The cutting drum of an excavating machine turns in two spherical roller bearings, one at each end. Wanted is the ring that keeps a bearing in its housing and takes the drum's side thrust.
- Bearing seat: 290 mm bore. The outer ring's face lies 15 mm below the housing's outer face.
- Housing flange: 395 mm across and 15 mm thick, with twelve M16 screws on a 356 mm circle that also hold the housing to the head.
- A spacer of 218 mm diameter turns inside the ring, and gear oil must reach the bearing.
- Thrust: up to 150 kN, toward one end at a time.
- The shaft needs 0.5 mm of end float at each bearing.

Two a year; the stack of parts will vary by some tenths.

The thrust should reach the bearing's outer ring only, all the way round. A spigot of 289.8 mm enters the seat and presses on that ring. Its bore is 260 mm, which clears the spacer by 21 mm all round and lets oil in.

Once faced, the contact face has about 11,400 mm2, so 150 kN give some 13 MPa. Each of the twelve screws takes 12.5 kN.

The spigot is turned 15.5 mm long against a depth of 15 mm. At assembly it is faced to the measured depth less 0.5 mm, nominally to 14.5 mm, which gives the end float, so that the stack's tenths are taken out in one cut without shims. A spigot turned to 14.5 mm at once would have no stock for that cut: in a seat 0.3 mm too deep it would leave 0.8 mm of float. With 1 mm of stock it suits seats up to 16 mm deep. The cut takes off the chamfer at that end of the bore, which is turned again, 1 mm wide.

The flange is 20 mm thick and as wide as the housing's. The part is turned from C45 bar in two set-ups, and its twelve holes of 17.5 mm are drilled in a jig.

The part in build123d (millimetres):

```python
"""Bearing cap. Takes the drum's thrust toward its own side; its spigot is faced to suit, for the end float."""

import math
from build123d import *

def sin(a): return math.sin(math.radians(a))


def cos(a): return math.cos(math.radians(a))


def polar(r, a): return (r * cos(a), r * sin(a))


def ring_of(r, count, first=0): return [polar(r, first + 360 * k / count) for k in range(count)]


CLEAR = {3: 3.4, 8: 9, 16: 17.5, 20: 22, 24: 26, 36: 39}
SPIGOT_PLAY = 0.2
HEAD_IN = 890
SIDE_T = 50
CASE_Y = HEAD_IN + SIDE_T
HOUSING_BOLTS = ring_of(178, 12, 15)
HOUSING_FLANGE_D = 395
HOUSING_FLANGE_T = 15
BEARING_CAP_T = 20
END_FLOAT = 0.5
FACING_STOCK = 1  # on the spigot's end, which is faced at assembly to the measured depth less the end float
BEARING_OD = 290
BEARING_W = 100
BEARING_Y = 840
ON_Z = (Align.CENTER, Align.CENTER, Align.MIN)


def outline(*points):
    """A polygon in the open sketch, whichever way round its points run."""
    area = sum(a[0] * b[1] - b[0] * a[1] for a, b in zip(points, points[1:] + points[:1]))
    Polygon(*(points if area > 0 else points[::-1]), align=None)


def turned(*profile):
    """Revolves a half section (radius, z) in the open part."""
    with BuildSketch(Plane.XZ, mode=Mode.PRIVATE) as s:
        outline(*profile)
    revolve(s.sketch, Axis.Z)


def bush_profile(outer, inner, length, flange_d, flange_t, mouth=(1, 1)):
    """Half section of a flanged ring, its spigot below z = 0 and its flange above; mouth is the width and length of the chamfer at each end of its bore."""
    a, b, (wide, long) = inner / 2, outer / 2, mouth
    return [(a + wide, -length), (b - 1, -length), (b, 3 - length), (b, 0), (flange_d / 2, 0), (flange_d / 2, flange_t), (a + wide, flange_t), (a, flange_t - long), (a, long - length)]


spigot = CASE_Y + HOUSING_FLANGE_T - BEARING_Y - BEARING_W - END_FLOAT + FACING_STOCK
with BuildPart() as p:
    turned(*bush_profile(BEARING_OD - SPIGOT_PLAY, BEARING_OD - 30, spigot, HOUSING_FLANGE_D, BEARING_CAP_T))
    with Locations(*HOUSING_BOLTS):
        Cylinder(CLEAR[16] / 2, BEARING_CAP_T, align=ON_Z, mode=Mode.SUBTRACT)

result = p.part
```
